- Upper half of a camera housing beside a robot's tool; 50 a year. It holds the lower half with the camera, about 0.2 kg.
- Datum: the tool's axis, and the top shoulder of the Ø81 aluminium barrel that it sits against. Depths run down from there.
- The barrel has two M4 threads, 20 and 40 mm down, and a Ø7 cable hole between them, all facing the camera.
- The lower half meets it 50 mm down. Its outline is 50 x 66 mm with 19 mm corners, centred 71 mm from the axis, with a 2.5 mm wall. Two 2.9 mm tapping screws come up at 25 mm either side of its middle.
- Two lit push buttons with Ø14 bodies, 4 mm deep behind Ø17 flanges: one on top, one in the side.
- An arm housing turns overhead, 14 mm above the datum.
- People touch it; no open holes or sharp edges. Ø8 rubber plugs are available.

A thin closed shell with a neck, bosses and cross holes would need a mould with slides. At 50 a year it's sintered in PA12 instead, then painted.

The dome continues the lower half's outline and 2.5 mm wall. It ends 6 mm below the datum, well clear of the turning housing, and a 17 mm radius rounds its top edge.

A 34 mm square neck, hollowed to fit the Ø81 barrel, joins the two. The M4 screws clamp it from inside the dome, through 10.5 mm of solid nylon. A driver reaches them through two Ø7.6 holes in the outer wall, wide enough for the 7 mm screw heads; Ø8 rubber plugs then shut them. The cable passes between the screws in its own Ø7 hole.

Two bosses with Ø2.2 holes, 11 mm deep, take the tapping screws. The buttons sit in Ø14.2 holes, one on top and one in the side.

CAD program (FreeCAD, mm):

```python
"""Camera head."""

import FreeCAD as App
import Part
from FreeCAD import Vector

CLEAR = {2: 2.4, 3: 3.4, 4: 4.5, 5: 5.5, 6: 6.6, 8: 9, 10: 11}


class TOOL_SEAM:
    d = 81


class POD:
    x, w, l, r = 71, 50, 66, 19
    top, seam, wall = -6, -50, 2.5
    neck, neck_z = 34, -30
    button_z, column = -37, 25


class BLANK:  # the driver's ways to the pod's screws, and the rubber plugs that shut them
    hole = 7.6


POD_SEAT = POD.x - POD.w / 2 + 5

X, Y, Z = Vector(1, 0, 0), Vector(0, 1, 0), Vector(0, 0, 1)


def drilled(shape, d, depth, at, into):
    return shape.cut(Part.makeCylinder(d / 2, depth, at, into))


POD_SCREWS = [Vector(POD_SEAT, 0, POD.neck_z + z) for z in (-10, 10)]
POD_BUTTONS = [(Vector(POD.x, -POD.l / 2, POD.button_z), Y), (Vector(POD.x, 0, POD.top), -Z)]
POD_COLUMNS = [Vector(POD.x, side * POD.column, POD.seam) for side in (-1, 1)]


def pod_dome(wall=0):
    w, l, top = POD.w - 2 * wall, POD.l - 2 * wall, POD.top - wall
    dome = Part.makeBox(w, l, top - POD.seam, Vector(POD.x - w / 2, -l / 2, POD.seam))
    dome = dome.makeFillet(POD.r - wall, [e for e in dome.Edges if e.BoundBox.ZLength > 1])
    return dome.makeFillet(POD.r - 2 - wall, [e for e in dome.Edges if e.CenterOfMass.z > top - 0.01])


head = pod_dome().cut(pod_dome(POD.wall))

neck = Part.makeBox(18, POD.neck, POD.neck, Vector(POD_SEAT - 18, -POD.neck / 2, POD.neck_z - POD.neck / 2))
neck = neck.makeFillet(6, [e for e in neck.Edges if e.BoundBox.XLength > 1])
head = head.fuse(neck).removeSplitter()
head = head.cut(Part.makeCylinder(TOOL_SEAM.d / 2, 200, Vector(0, 0, -100)))

for spot in POD_COLUMNS:
    foot = Part.makeBox(8, 12, 6, spot - Vector(4, 6, 0))
    column = Part.makeCylinder(3.5, 12, spot)
    head = head.fuse([foot, column]).removeSplitter()
    head = drilled(head, 2.2, 11, spot, Z)

for spot in POD_SCREWS:
    head = drilled(head, CLEAR[4], 20, spot, -X)
    head = drilled(head, BLANK.hole, POD.w, spot, X)  # the driver's way
head = drilled(head, 7, 20, Vector(POD_SEAT, 0, POD.neck_z), -X)
for spot, into in POD_BUTTONS:
    head = drilled(head, 14.2, 5, spot, into)

result = head.removeSplitter()
Part.show(result)
```
